- Supports a plug-in block of control contacts behind a circuit breaker's back panel.
- Datum: the panel's rear face, at the level of the block's seat, in the breaker's middle.
- The panel has four holes for M6, 20 above the seat, at 60 and 180 to each side.
- The block is centred 170 to the right. Its flat seat, 50 wide, faces down and runs from 52 to 90 behind the panel, with two M5 threads 70 behind it, 15 to each side of the block's centre.
- Behind 90 the block's body hangs 8 below its seat.
- It must hold steady as the contacts slide into the cell.
- Indoors. 600 a year.

The seat is level and the panel upright, so the part is an angle, bent once from 3 mm S235. One bend also keeps the seat square to the panel.

It is 400 long, to reach all four panel bolts, so the push of plugging in spreads over the panel. The upright leg rises 29 above the seat and has four 6.6 holes.

Only the block needs a deep shelf. Under it the shelf is 60 wide and reaches 88 behind the panel, 2 short of the body that hangs down. Elsewhere it is cut back to 25, which still stiffens the long leg. The cut saves 340 x 63 x 3 mm of steel, about 0.5 kg.

Two 5.5 holes take the block's screws from below. The blank is laser cut with all its holes, then bent and painted.

The part in OpenSCAD (millimetres):

```openscad
// Secondary rail. Origin on the back panel's rear face, level with the block's seat.

$fn = 96;

CLEAR_5 = 5.5;  // ISO 273 medium
CLEAR_6 = 6.6;
HALF = 260;
BACK = 456;
BACK_T = 4;
SECONDARY_X = 170;
SECONDARY_Y = 512;
SECONDARY_Z = 628;
NECK_L = 38;
NECK_STEP = 3;
NECK_SCREW = [15, 18];
RAIL_BOLTS = [-180, -60, 60, 180];
RAIL_Z = 645;
SHEET = 3;

y = SECONDARY_Y - BACK - BACK_T;
z = RAIL_Z - SECONDARY_Z + NECK_STEP;

function arc(centre, radius, start, end, steps = $fn / 4) =
    [for (i = [0:steps])
        let (angle = start + (end - start) * i / steps)
        centre + radius * [cos(angle), sin(angle)]];

// The section of bent sheet: an upright leg on the back panel and a flat leg below it.
module section(depth, top, thickness, radius) {
    centre = [thickness + radius, radius];
    polygon(concat(
        [[0, top]],
        arc(centre, radius + thickness, 180, 270),
        [[depth, -thickness], [depth, 0]],
        arc(centre, radius, 270, 180),
        [[thickness, top]]
    ));
}

difference() {
    rotate([90, 0, 90])
        linear_extrude(height = 2 * (SECONDARY_X + 30), center = true)
            section(y + NECK_L - 2, z + 9, SHEET, SHEET);

    translate([-HALF, 25, -10])
        cube([HALF + SECONDARY_X - 30, 75, 20]);

    for (x = RAIL_BOLTS)
        translate([x, 0, z])
            rotate([90, 0, 0])
                cylinder(d = CLEAR_6, h = 4 * SHEET, center = true);

    for (u = [-NECK_SCREW[0], NECK_SCREW[0]])
        translate([SECONDARY_X + u, y + NECK_SCREW[1], 0])
            cylinder(d = CLEAR_5, h = 4 * SHEET, center = true);
}
```
